Inside a rack power unit, the neutral of a 32 A cord must be joined to four 16 A leads. Design the joining piece; we build 3,000 units a year, one in each.

Measure from the inside of the end wall, the underside of the case, and the axis plane of two standoff insulators. The insulators have M5 threads 60 and 75 mm up, and their end faces are 25.6 mm from the wall. They are bolted up while the case is empty. The five conductors come later, on M5 ring lugs, tightened from the open front, at most two lugs to a terminal.

The cover's front is 42.95 mm ahead of the axis plane and its lid 86.4 mm up. An earth rail fills the space below 46 mm, out to 28.5 mm from the wall. Live metal stays 3 mm from all of these. Current density: 3.5 A/mm² at most.

The insulators face along the case but the lugs must be tightened from the front, so the rail is an angle. Its foot bolts to the insulators and its pad faces forward, 28 mm ahead of their axis.

Five lugs at two to a terminal need three terminals. They are 6.4 mm holes for M5 clinch nuts, since nobody can hold a nut behind the pad. The cord's terminal is offset 12 mm sideways from the other two, so its lug can hang down past them. Each clinch-nut hole is centred at least 7.5 mm from an edge.

I use 2 mm copper, laser-cut, bent at 2 mm inside radius and tinned. The pad narrows to 15 mm. Beside a hole that leaves (15 − 6.4) × 2 = 17.2 mm², or 1.9 A/mm² at 32 A. The top edge is 81 mm up, 5.4 mm under the lid, and the foot's lower edge passes 8 mm above the earth rail.

CAD program (CadQuery, mm):

```python
"""Neutral rail. x runs from the middle of the case to the end wall, whose inside is at WALL; y runs back from the insulators' axis plane, z up from the underside of the case."""

import cadquery as cq

LENGTH = 437
SHEET = 1.5
END = LENGTH / 2
WALL = END - SHEET
INSULATOR_ZS = (60, 75)
CLINCH_M5 = 6.4
WASHER_T = 0.6
RAIL_T, RAIL_R, RAIL_W, RAIL_HOLE, PAD_W, PAD_R, INSULATOR_L = 2, 2, 12, 6, 15, 2, 25
NEUTRAL_RAIL = WALL - WASHER_T - INSULATOR_L, -28, INSULATOR_ZS, [(179, 73.5), (167, 46), (167, 58)]  # foot's x, face's y, studs, terminals


def make_angle_rail(foot_x, face_y, studs, terminals):
    """A foot bolted to two insulators, at the heights in studs, and a pad bent from it with a hole for a clinch nut at each terminal."""
    low, high, (pad_x, _) = studs[0] - RAIL_W / 2, studs[1] + RAIL_W / 2, terminals[-1]
    x, y = foot_x - RAIL_T, face_y + RAIL_T
    rail = (
        cq.Workplane("XY", origin=(0, 0, low))
        .moveTo(foot_x, RAIL_W / 2)
        .lineTo(foot_x, y + RAIL_R)
        .tangentArcPoint((x - RAIL_R, face_y), relative=False)
        .lineTo(pad_x, face_y)
        .lineTo(pad_x, y)
        .lineTo(x - RAIL_R, y)
        .tangentArcPoint((x, y + RAIL_R), relative=False)
        .lineTo(x, RAIL_W / 2)
        .close()
        .extrude(high - low)
    )
    bottom = min(z for _, z in terminals) - PAD_W / 2
    pad = (
        cq.Workplane("XY", origin=(pad_x, face_y, bottom))
        .box(PAD_W, RAIL_T, high - bottom, centered=(True, False, False))
        .edges("|Y")
        .fillet(PAD_R)
    )
    terminal_holes = (
        cq.Workplane("XZ", origin=(0, face_y, 0))
        .pushPoints(terminals)
        .circle(CLINCH_M5 / 2)
        .extrude(-RAIL_T)
    )
    stud_holes = (
        cq.Workplane("YZ", origin=(foot_x, 0, 0))
        .pushPoints([(0, z) for z in studs])
        .circle(RAIL_HOLE / 2)
        .extrude(-RAIL_T)
    )
    return rail.union(pad).cut(terminal_holes).cut(stud_holes)


result = make_angle_rail(*NEUTRAL_RAIL)
```
